A small quadcopter stands on four thin round legs and lands on gravel, grass and concrete. This part goes on the end of each leg and meets the ground. Patrol crews replace it in the field when it is worn, so it should come off with simple hand tools.

The leg is 5 mm in diameter. Below its shoulder an M4 stud projects 8.5 mm, and the stud must not touch the ground. A hard landing puts 290 N up and 110 N sideways on one leg for a few milliseconds. On soft ground the leg must not dig in. Plan for 24,000 a year, plus spares.

Bare, the 5 mm leg would press on the ground with 290 / 19.6 = 15 MPa. A 14 mm sole brings that down to about 2 MPa, so the leg digs in far less on grass.

The foot is 9 mm high, which keeps the 8.5 mm stud half a millimetre off the ground. It is round all over, so it is turned from 6061-T6 bar and anodised. An M4 thread runs right through, with a small countersink at the top to start the stud.

Above the sole it narrows to an 11 mm cylinder, knurled to give fingers or pliers a grip. The flare between them starts 1 mm up and ends at 4.5 mm; it backs the rim of the sole when a stone catches it. The upper edge has a 0.8 mm chamfer and the sole's edge 0.2 mm.

The model, in CadQuery:

```python
"""Foot. Knurled, and tapped M4 for the leg's stud."""

import cadquery as cq

LEG_STUD_D = 4
FOOT_D, FOOT_H = 11, 9
SOLE_D, SOLE_H, FLARE_TOP = 14, 1, 4.5  # the foot flares to its sole
EDGE = 0.2
FOOT_EDGE = 0.8

foot = (
    cq.Workplane("XZ")
    .polyline([(0, 0), (SOLE_D / 2, 0), (SOLE_D / 2, SOLE_H), (FOOT_D / 2, FLARE_TOP), (FOOT_D / 2, FOOT_H), (0, FOOT_H)])
    .close()
    .revolve(360, (0, 0, 0), (0, 1, 0))
    .faces(">Z").edges().chamfer(FOOT_EDGE)
    .faces("<Z").edges().chamfer(EDGE)
    .faces(">Z").workplane(origin=(0, 0, FOOT_H))
    .cskHole(LEG_STUD_D, LEG_STUD_D + 0.2, 90)
)

result = foot
```
